This part joins a walking robot's shank to its foot and carries 930 N on one leg. Origin: pitch axis at mid-width; X left, Y back, Z up. The roll axis runs along Y at z −26.

- Roll motor unit: 64 mm body, 80 mm flange seated at y −39, six M3 on 72 mm, the first 30° from vertical. Its body ends at y 3.
- Rear roll bearing: 17 × 35 × 10, from y 5 to 15.
- Shank fork: bush faces 76.2 mm apart. Two 12 mm shoulder screws with M8 threads leave 4 mm of shoulder for this part.
- Pitch rod: ball 8 mm wide at (1, 42, 0) on an 8 mm pin, whose 25 mm shoulder also takes this part's lever and a 1 mm shim between lever and ball; 5.1 kN at 45° of pitch, 150 Nm.
- Foot, rolling ±25°: floor 41 mm below the roll axis; rear arm at y 17 to 25, reaching 23 mm above it.
- Instep cover: two M3 at (±24, −20, 14).
- The unit's lead enters from above.

We need 60 a year, for dry rooms.

Two axes at right angles, a motor bore and a lever must hold their places to each other, so I mill them as one piece from 7075-T6 and anodise it.

The body is 76 mm wide, which leaves 0.1 mm at each bush and about 6 mm of wall beside the 64.1 mm bore. Its underside is round about the roll axis, so the foot's floor clears it at any roll angle: by 1 mm at the flange and 3 mm behind.

The lever is 16 mm thick and 23.5 mm deep at its root. Across it the rod pushes 150 / 0.042 = 3.6 kN, 27 mm from the root; with the push along it at 45° the stress stays near 150 MPa, before twist. Its underside rises to clear the foot's rear arm.

Sockets 4 mm deep hold the pins by their shoulders, so that the threads are not bent. The M8 threads stop 0.5 mm short of the motor bore, but their tap drills break into it.

The part in CadQuery (millimetres):

```python
"""Ankle block. Holds the roll unit, hangs on the pitch trunnions, and has the rod's lever behind.
Here z = 0 is the ground, 88 below the pitch axis; x and y are as in the brief."""

import cadquery as cq

ANKLE_Z, ANKLE_ROLL_Z = 88, 62
PITCH = {2.5: 0.45, 3: 0.5, 4: 0.7, 5: 0.8, 6: 1, 8: 1.25, 10: 1.5, 12: 1.75, 16: 1}
TAP_DRILL = {2.5: 2.05, 3: 2.5, 4: 3.3, 5: 4.2, 6: 5, 8: 6.8, 10: 8.5, 12: 10.2}
BEARINGS = {"6003": (17, 22.8, 35, 10)}  # bore, inner ring, outside, width
ANKLE_SOCKET = (12.01, 4)
ANKLE_PIN_THREAD = 8
BALL_PIN_HOLE = 8.01
SLIP = 0.1
LEAD_IN = 0.4
SEATS = {kind: (bore + 0.01, round(outside - 0.02, 2), width) for kind, (bore, _, outside, width) in BEARINGS.items()}  # journal m5, bore N7, depth
PROUD = 2
FLANGE_T = 5
MOUNT_THREAD = 11  # depth of the threads that hold a unit

H17_FLANGE, H17_CIRCLE, H17_BOLT = 80, 72, 3  # diameter, its screw circle and screw size
H17_BODY = 64
H17_RACE, H17_GEAR = 9, 11  # lengths of output bearing and gearing
ANKLE_LEVER = 42
ANKLE_LUG_X = -4
ANKLE_LUG_T = 16
ANKLE_LUG_TOP = 112
ANKLE_HALF = 38
ANKLE_TOP_Z = 102
ANKLE_BACK_Y = 15
ANKLE_ROLL_Y = -66
INSTEP_SCREWS = [(-24, -20), (24, -20)]


def holes(part, face, points, d, depth):
    return part.copyWorkplane(face).pushPoints(points).hole(d, depth)


def tapped(part, face, points, size, depth):
    """Threads into the face at each point, drilled three pitches deeper."""
    part = holes(part, face, points, size, depth)
    return holes(part, face, points, TAP_DRILL[size], depth + 3 * PITCH[size])


seat = ANKLE_ROLL_Y + PROUD + H17_RACE + H17_GEAR + FLANGE_T
front = cq.Workplane("XZ", origin=(0, seat, ANKLE_ROLL_Z))
top = cq.Workplane("XY", origin=(0, 0, ANKLE_TOP_Z))

# body, with the round flange in front
flange = front.circle(H17_FLANGE / 2).extrude(-13)
block = (
    cq.Workplane("XZ", origin=(0, seat + 13, ANKLE_ROLL_Z))
    .moveTo(-ANKLE_HALF, 0)
    .threePointArc((0, -ANKLE_HALF), (ANKLE_HALF, 0))
    .lineTo(ANKLE_HALF, ANKLE_TOP_Z - ANKLE_ROLL_Z)
    .lineTo(-ANKLE_HALF, ANKLE_TOP_Z - ANKLE_ROLL_Z)
    .close()
    .extrude(-(ANKLE_BACK_Y - seat - 13))
    .edges("|Y and >Z")
    .fillet(3)
    .union(flange)
)

# lever: corners (y, z, radius)
corners = [
    (-14, ANKLE_TOP_Z, 0),
    (ANKLE_BACK_Y - 1, ANKLE_TOP_Z - 1, 0),
    (ANKLE_BACK_Y - 1, ANKLE_Z - 8, 0),
    (ANKLE_BACK_Y, ANKLE_Z - 8, 0),
    (ANKLE_BACK_Y, ANKLE_Z + 0.5, 4.2),
    (30, ANKLE_Z + 0.5, 9),
    (39, ANKLE_Z - 8, 8),
    (ANKLE_LEVER + 10, ANKLE_Z - 8, 9),
    (ANKLE_LEVER + 10, ANKLE_TOP_Z - 2, 12),
    (26, ANKLE_LUG_TOP, 20),
    (6, ANKLE_LUG_TOP, 20),
    (-10, ANKLE_TOP_Z, 12),
]
lug = (
    cq.Workplane("YZ", origin=(ANKLE_LUG_X - ANKLE_LUG_T, 0, 0))
    .polyline([(y, z) for y, z, _ in corners])
    .close()
    .extrude(ANKLE_LUG_T)
)
for y, z, r in corners:
    if r:
        corner = cq.selectors.NearestToPointSelector((ANKLE_LUG_X - ANKLE_LUG_T / 2, y, z))
        lug = lug.edges("|X").edges(corner).fillet(r)
block = block.union(lug)

# bore for the roll unit, and the rear bearing's seat with its lip: (radius, y)
unit_r = (H17_BODY + SLIP) / 2
_, bearing_d, bearing_w = SEATS["6003"]
bearing_r = bearing_d / 2
lip_r = round(bearing_d - 3) / 2
bore = (
    cq.Workplane("XY", origin=(0, 0, ANKLE_ROLL_Z))
    .polyline([
        (0, seat),
        (unit_r + LEAD_IN, seat),
        (unit_r, seat + LEAD_IN),
        (unit_r, ANKLE_BACK_Y - 11),
        (lip_r, ANKLE_BACK_Y - 11),
        (lip_r, ANKLE_BACK_Y - bearing_w),
        (bearing_r, ANKLE_BACK_Y - bearing_w),
        (bearing_r, ANKLE_BACK_Y - LEAD_IN),
        (bearing_r + LEAD_IN, ANKLE_BACK_Y),
        (0, ANKLE_BACK_Y),
    ])
    .close()
    .revolve(360, (0, 0, 0), (0, 1, 0))
)
block = block.cut(bore)

# six threads that hold the unit
for size, depth in [(H17_BOLT, MOUNT_THREAD), (TAP_DRILL[H17_BOLT], MOUNT_THREAD + 3 * PITCH[H17_BOLT])]:
    block = block.copyWorkplane(front).polarArray(H17_CIRCLE / 2, 0, 360, 6).hole(size, depth)

# each trunnion is held by its shoulder, so that the thread is not bent
for side in (1, -1):
    flank = cq.Workplane(cq.Plane(origin=(side * ANKLE_HALF, 0, ANKLE_Z), xDir=(0, 1, 0), normal=(side, 0, 0)))
    block = holes(block, flank, [(0, 0)], *ANKLE_SOCKET)
    block = tapped(block, flank, [(0, 0)], ANKLE_PIN_THREAD, 14)

lug_face = cq.Workplane("YZ", origin=(ANKLE_LUG_X, 0, 0))
block = holes(block, lug_face, [(ANKLE_LEVER, ANKLE_Z)], BALL_PIN_HOLE, ANKLE_LUG_T)
block = tapped(block, top, INSTEP_SCREWS, 3, 8)
block = holes(block, top, [(3, -2.5)], 12.5, 12)  # cable way

result = block
```
